- Thumb lever of a toy's handset: rocks 15 degrees each way to work two switches. 100,000 a year.
- Datum: pivot axis; u up, v along the swing, w outward along the pivot from the middle of the case slot.
- Case cheeks: seats 3.65 wide, open downward, at w -2.8 to -4.5 and 8.0 to 9.7.
- Case slot: 5.6 × 10.3; its ends stop the lever at u 9.6. The lever is fitted from below.
- Knob: square socket, 5.1 wide and 12.7 deep, starting at u 11.5.
- Switch leaves: at v ±6, tops at u -2.24; each needs under 0.4 N to start moving.
- Circuit board: u -5. Nothing else holds the lever in its seats.
- Centring spring: coil 5 inside, between w 3.1 and 7.9, legs 5 apart pointing up; they must pinch the lever.
- Case rib: 5 wide, between the same legs, down to u 5.45 from w 2.8 outward. The spring centres the lever on it, and the lever must swing clear below it.
- A thumb pushes along v with 30 N at u 30.

Strength comes first. The slot's end holds the shank at u 9.6 while the thumb pushes 20.4 mm higher, so a 5 mm square shank sees 30 × 20.4 / 20.8 = 29 MPa. ABS would have little left for shocks. Polycarbonate yields only at about 60 MPa and is tougher, so I mould the lever in it.

The shank passes up through the slot and ends in a slightly tapered square for the knob. Below, it spreads into a rocker with a rounded toe over each leaf. A round foot reaches down to 0.15 mm from the board and rolls over it, which keeps the pivot in its open seats without another piece.

The pivot is 3.5 mm and is moulded on. Its outer side carries a 4.4 mm hub for the coil, and above that a lug 5 mm wide for the legs to pinch. A small hole along the pivot cores out the thick middle.

The part in CadQuery (millimetres):

```python
"""Lever."""

from math import radians, sqrt, tan
import cadquery as cq

DRAFT = 0.7  # degrees
LEVER_Z = 17
SHANK = 5
LEVER_PIVOT = 3.5
KNOB_SEAT = 12.6
KNOB_Z0 = 28.5
BOARD_Z = 12
LEAF_KNEE = 21
LEAF_X1 = 43
LEAF_Y = 6
LEAF_T = 0.25
LEAF_SLOPE = 6.5
LEVER_HUB = 4.4
LEVER_HUB_Z = (3.1, 7.9)
LEVER_LUG = (3.5, 4.7)


def post(start, end, diameter, draft=DRAFT):
    """A round post, or the pin that cores a hole: of that diameter at its end, and wider toward its start."""
    root = diameter / 2 + (end - start) * tan(radians(draft))
    return cq.Workplane("XY", origin=(0, 0, start)).circle(root).extrude(end - start, taper=draft)


def rod(start, end, diameter):
    return post(start, end, diameter, 0)


def leaf_height(x):
    """Of a switch leaf's underside above the board."""
    return (x - LEAF_KNEE) * tan(radians(LEAF_SLOPE))


LEVER_TOE = BOARD_Z + leaf_height(LEAF_X1) + LEAF_T + 1.5 - LEVER_Z  # the middle of the toes that lie on the leaves


def make_lever():
    """A rocker: x along its swing, y along its shank, z outward along its pivot."""
    side_view = cq.Workplane("XY", origin=(0, 0, -SHANK / 2))
    toes = side_view.center(0, LEVER_TOE).slot2D(2 * LEAF_Y + 3, 3).extrude(SHANK)
    shank = (
        side_view.polyline([
            (LEAF_Y, LEVER_TOE + 1.4),
            (SHANK / 2, 3.5),
            (SHANK / 2, KNOB_Z0 - LEVER_Z),
            (-SHANK / 2, KNOB_Z0 - LEVER_Z),
            (-SHANK / 2, 3.5),
            (-LEAF_Y, LEVER_TOE + 1.4),
        ])
        .close()
        .extrude(SHANK)
    )
    roll = LEVER_Z - BOARD_Z - 0.15
    roll_y = -sqrt(roll**2 - 2**2)
    heel = (  # rolls over the board, which keeps it in its seats
        side_view.moveTo(-2, 0)
        .lineTo(-2, roll_y)
        .threePointArc((0, -roll), (2, roll_y))
        .lineTo(2, 0)
        .close()
        .extrude(SHANK)
    )
    seat = (  # taper for the knob
        cq.Workplane("ZX", origin=(0, KNOB_Z0 - LEVER_Z, 0))
        .rect(SHANK, SHANK)
        .extrude(KNOB_SEAT, taper=0.6)
        .faces(">Y")
        .edges()
        .chamfer(0.4)
    )
    lever = toes.union(shank).union(heel).union(seat)
    lever = lever.union(rod(-SHANK / 2 - 2, LEVER_HUB_Z[1] + 1.8, LEVER_PIVOT))

    # a hub for the centring spring, and a lug between its legs
    lever = lever.union(rod(0, LEVER_HUB_Z[0], LEVER_HUB + 1.6)).union(post(*LEVER_HUB_Z, LEVER_HUB))
    lug = (
        cq.Workplane("XY", origin=(0, sum(LEVER_LUG) / 2, SHANK / 2))
        .rect(SHANK, LEVER_LUG[1] - LEVER_LUG[0])
        .extrude(LEVER_HUB_Z[1] - SHANK / 2, taper=0.5)
    )
    lever = lever.union(lug)
    return lever.cut(post(-SHANK / 2 - 2, SHANK / 2, 1.3, draft=0.5))  # cores the thick middle


result = make_lever()
```
